- Holds a rotary valve and its motor above a syringe.
- Datum: syringe axis, top of the pump body's roof; y rear.
- Motor: 42 mm square, flange at z = 48.5, shaft down, M3 threads on a 31 mm square, pilot 22 x 2.
- Valve spacer: top face at z = 38.5, spigot 17.95 x 2, M2.5 screws from below at radius 11, 30° and 210°.
- Roof: x = -25 to 23.5, back edge y = 94. M4 screws come up at y = 56 and 78, 8 mm proud; 3 mm pins at x = ±12, y = 70, 4 mm proud.
- Keep reachable from above: a bearing at y = 28, a set screw at x = 6, y = 36.
- Tube fittings leave the 29 mm valve at z = 18, two of them 30° either side of straight back; allow 30 mm.
- A sensor plug, 5.8 x 2.7, passes upward behind the valve.
- Load: 200 N up on the axis.
- 50 yearly.

The arm reaches forward over things that must stay accessible, so it is a C: a base at the rear of the roof, a column, and a 10 mm shelf. The base starts at y = 43, behind the bearing and the set screw. Scoops at both sides and an arch under the 10 mm middle rib leave room for the rear fittings.

The 200 N lift bends it. At y = 46, behind the shelf, the arm is 15 mm thick. Counting only the 30 mm of width between the scoops' flared mouths, 9200 / 1125 gives about 8 MPa. Aluminium 6061 is ample.

Motor and spacer centre in seats on one axis, milled from above in one set-up. The motor's screw heads are sunk 3.5 mm into the shelf's underside. A 7 mm hole passes the sensor plug, whose diagonal is 6.4 mm. The back leans 31° from the vertical between shelf and heel. Each side also has an M4 thread.

The part in CadQuery (millimetres):

```python
"""Valve arm. Here z = 0 lies 81 mm below the brief's datum, the top of the roof; x and y are the brief's."""

import math
import cadquery as cq

X = (1, 0, 0)
Z = (0, 0, 1)
NX = (-1, 0, 0)
NZ = (0, 0, -1)
PITCH = {2: 0.4, 2.5: 0.45, 3: 0.5, 4: 0.7, 8: 1.25}  # ISO metric coarse
LEAD_IN = 0.3  # chamfer at the mouth of a seat
DRILL_POINT = 140
BODY_LEFT = -25
BODY_RIGHT = 23.5
BODY_BACK = 94
BODY_H = 81
BODY_W = BODY_RIGHT - BODY_LEFT
ARM_SCREW_Y = (56, 78)
ARM_DOWELS = ((-12, 70), (12, 70))
ARM_DOWEL_D = 3
MOTOR_PITCH = 31
MOTOR_PILOT = 22
MOTOR_PILOT_H = 2
MOTOR_HOLES = [(sx * MOTOR_PITCH / 2, sy * MOTOR_PITCH / 2) for sx in (-1, 1) for sy in (-1, 1)]
DOWEL_PLAY = 0.02
ARM_FRONT, ARM_TOP, SHELF_T, ARM_TOP_BACK, ARM_HEEL = -21, 129.5, 10, 65.5, 82.5
SHELF_Z = ARM_TOP - SHELF_T
BASE_FRONT, BASE_TOP = 43, 87
RIB_T, RIB_FRONT, RIB_NOSE, RIB_NOSE_R, RIB_FOOT_R = 10, 47, 14, 3.5, 2
RIB_CHAMFER, RIB_CHAMFER_LOW, RIB_CHAMFER_RUN_OUT = 1.2, 92, 0.8
ARCH_Y, ARCH_Z, ARCH_R = 28.5, 90.5, 21.5
ARCH_CORNER_R = 3.2
HAUNCH_Z, HAUNCH_FROM, HAUNCH_TO, HAUNCH_BACK, SCOOP_BACK, SCOOP_R = 114.5, 20, 26, 46, 62.5, 5.5
BEVEL_DEEP = 14  # the scoop's flared mouth; each outline: front top, crown, back top, back bottom, sole, front bottom
BEVEL_OUTER = ((5, 118.5), (41, 121), (62.5, 109), (62.5, 94), (53, 87.5), (5, 87.5))
BEVEL_INNER = ((5, 110), (37, 111), (47, 104), (47, 98), (41, 93), (5, 93))
ARM_SIDE_HOLE = (75, 100)
ARM_CABLE_HOLE, ARM_CABLE_D = (-11, 27.5), 7  # the encoder's plug passes
SPIGOT_D = 18
SEAT_PLAY = 0.05
MOTOR_SCREW_SUNK = 3.5
SPACER_BOLT_R = 11
SPACER_BOLT_AT = (30, 210)


class Bore:
    """A hole from a point along a direction. kind: drill, flat (flat-bottomed), ream or tap. A blind reamed or tapped one is drilled deeper, to pilot."""

    def __init__(self, kind, at, along, d, depth, pilot=0, lead=0, stock=0.2):
        self.kind = kind
        self.at = at
        self.along = along
        self.d = d
        self.depth = depth
        self.pilot = pilot
        self.lead = lead
        self.stock = stock  # what the reamer takes

    @property
    def core(self):
        return {"tap": self.d - PITCH.get(self.d, 0), "ream": round(self.d - self.stock, 1)}.get(self.kind, self.d)


def polar(r, degrees, z=0):
    return r * math.cos(math.radians(degrees)), r * math.sin(math.radians(degrees)), z


def point_of(d):
    return d / 2 / math.tan(math.radians(DRILL_POINT / 2))


def block(x0, x1, y0, y1, z0, z1):
    return cq.Workplane("XY", origin=(x0, y0, z0)).box(x1 - x0, y1 - y0, z1 - z0, centered=False)


def turn(profile, at, along):
    """Revolves an outline of (diameter, z) about a direction from a point."""
    solid = cq.Workplane("XZ").polyline([(d / 2, z) for d, z in profile]).close().revolve(360, (0, 0, 0), (0, 1, 0))
    return cq.Workplane(obj=solid.val().moved(cq.Plane(origin=at, normal=along).location))


def drill(body, bores):
    for b in bores:
        wall = [(b.d + 2 * b.lead, 0), (b.d, b.lead)] if b.lead else [(b.d, 0)]
        end = [(b.core, b.depth), (b.core, b.pilot), (0, b.pilot + point_of(b.core))] if b.pilot else [(0, b.depth)]
        profile = [(0, 0), *wall, (b.d, b.depth), *end]
        profile = [p for i, p in enumerate(profile) if i == 0 or p != profile[i - 1]]
        body = body.cut(turn(profile, b.at, b.along))
    return body


def near(body, *spots):
    """The edges along x that lie nearest to points (y, z)."""
    edges = body.edges("|X").vals()
    middle = (BODY_LEFT + BODY_RIGHT) / 2
    return body.newObject([min(edges, key=lambda e: (e.Center() - cq.Vector(middle, *spot)).Length) for spot in spots])


ARM_BORES = [
    Bore("flat", (0, 0, ARM_TOP), NZ, MOTOR_PILOT + SEAT_PLAY, MOTOR_PILOT_H + 0.2, lead=LEAD_IN),
    Bore("flat", (0, 0, SHELF_Z), Z, SPIGOT_D, SHELF_T, lead=LEAD_IN),
    *[Bore("drill", (x, y, ARM_TOP), NZ, 3.4, SHELF_T) for x, y in MOTOR_HOLES],
    *[Bore("flat", (x, y, SHELF_Z), Z, 6, MOTOR_SCREW_SUNK) for x, y in MOTOR_HOLES],
    *[Bore("tap", polar(SPACER_BOLT_R, a, SHELF_Z), Z, 2.5, 4.8, 5.8) for a in SPACER_BOLT_AT],
    Bore("drill", (*ARM_CABLE_HOLE, ARM_TOP), NZ, ARM_CABLE_D, ARM_TOP - HAUNCH_Z + 1, lead=LEAD_IN),
    *[Bore("tap", (0, y, BODY_H), Z, 4, 9.5, 11) for y in ARM_SCREW_Y],
    *[Bore("ream", (x, y, BODY_H), Z, ARM_DOWEL_D + DOWEL_PLAY, 4.5, 5.2, LEAD_IN) for x, y in ARM_DOWELS],
    *[Bore("tap", (x, *ARM_SIDE_HOLE), way, 4, 6, 7.5) for x, way in ((BODY_LEFT, X), (BODY_RIGHT, NX))],
]


def on_arch(y):
    return y, ARCH_Z + math.sqrt(ARCH_R**2 - (y - ARCH_Y) ** 2)


def arm_side():
    """The arm's outline, with the arch of its middle rib, over the whole width."""
    side = (
        cq.Workplane("YZ", origin=(BODY_LEFT, 0, 0))
        .polyline([on_arch(RIB_NOSE), (RIB_NOSE, SHELF_Z), (ARM_FRONT, SHELF_Z), (ARM_FRONT, ARM_TOP), (ARM_TOP_BACK, ARM_TOP), (BODY_BACK, ARM_HEEL), (BODY_BACK, BODY_H),
                   (BASE_FRONT, BODY_H), (BASE_FRONT, BASE_TOP), (RIB_FRONT, BASE_TOP), on_arch(RIB_FRONT)])
        .threePointArc(on_arch(ARCH_Y), on_arch(RIB_NOSE))
        .close()
        .extrude(BODY_W)
    )
    side = near(side, (RIB_NOSE, SHELF_Z), (RIB_FRONT, BASE_TOP), on_arch(RIB_FRONT)).fillet(ARCH_CORNER_R)
    return near(side, on_arch(RIB_NOSE)).fillet(1)


def arch_opening(x):
    """The part of the arch whose edges are chamfered."""
    ahead = RIB_NOSE - 5
    outline = (
        cq.Workplane("YZ", origin=(x, 0, 0))
        .polyline([on_arch(ahead), (ahead, RIB_CHAMFER_LOW), (RIB_FRONT, RIB_CHAMFER_LOW), on_arch(RIB_FRONT)])
        .threePointArc(on_arch(ARCH_Y), on_arch(ahead))
        .close()
    )
    face = cq.Face.makeFromWires(outline.val())
    return face.fillet2D(ARCH_CORNER_R, face.Vertices()).outerWire()


def arch_chamfer():
    opening = arch_opening(RIB_T / 2 - RIB_CHAMFER - 0.5)
    return (
        cq.Workplane("YZ")
        .newObject(opening.offset2D(-0.5))
        .toPending()
        .extrude(0.5 + RIB_CHAMFER + RIB_CHAMFER_RUN_OUT, taper=-45)
    )


def bevel_outline(x, points):
    front_top, crown, back_top, back_low, sole, front_low = points
    return (
        cq.Workplane("YZ", origin=(x, 0, 0))
        .moveTo(*front_top)
        .lineTo(*crown)
        .bezier([(back_top[0], crown[1]), back_top], includeCurrent=True)
        .lineTo(*back_low)
        .bezier([(back_low[0], sole[1]), sole], includeCurrent=True)
        .lineTo(*front_low)
        .close()
        .val()
    )


def arm_bevel(x, inward):
    """The flared mouth of the scoop in the side at x."""
    outer, inner = bevel_outline(x, BEVEL_OUTER), bevel_outline(x + inward * BEVEL_DEEP, BEVEL_INNER)
    return cq.Workplane(obj=cq.Solid.makeLoft([outer, inner], True))


def scoop_room():
    """What is cut away on each side of the rib."""
    corners = [(SCOOP_BACK, BASE_TOP), (HAUNCH_BACK, HAUNCH_Z), (HAUNCH_TO, HAUNCH_Z), (HAUNCH_FROM, SHELF_Z)]
    return (
        cq.Workplane("YZ", origin=(RIB_T / 2, 0, 0))
        .polyline([(0, BASE_TOP), *corners, (0, SHELF_Z)])
        .close()
        .extrude(BODY_W / 2)
        .edges("|X")
        .fillet(SCOOP_R)
        .faces("<X")
        .edges()
        .fillet(RIB_FOOT_R)
    )


def nose_room():
    """What is cut away round the rib's nose, which blends into the shelf."""
    rib = (
        block(-RIB_T / 2, RIB_T / 2, RIB_NOSE, RIB_FRONT, ARCH_Z, SHELF_Z)
        .edges("|Z and <Y")
        .fillet(RIB_NOSE_R)
        .union(block(-2 * RIB_T, 2 * RIB_T, 0, BODY_BACK, SHELF_Z, ARM_TOP))
        .edges(cq.selectors.BoxSelector((-RIB_T, RIB_NOSE - 1, SHELF_Z - 0.5), (RIB_T, RIB_FRONT + 1, SHELF_Z + 0.5)))
        .fillet(RIB_FOOT_R)
    )
    return block(-RIB_T, RIB_T, RIB_NOSE - RIB_T / 2, RIB_NOSE + RIB_NOSE_R, ARCH_Z, SHELF_Z).cut(rib)


scoop, chamfer = scoop_room(), arch_chamfer()
arm = (
    arm_side()
    .cut(scoop.mirror("YZ"))
    .cut(arm_bevel(BODY_LEFT, 1))
    .cut(chamfer.mirror("YZ"))
    .cut(scoop)
    .cut(arm_bevel(BODY_RIGHT, -1))
    .cut(chamfer)
    .cut(nose_room())
)

result = drill(arm, ARM_BORES)
```
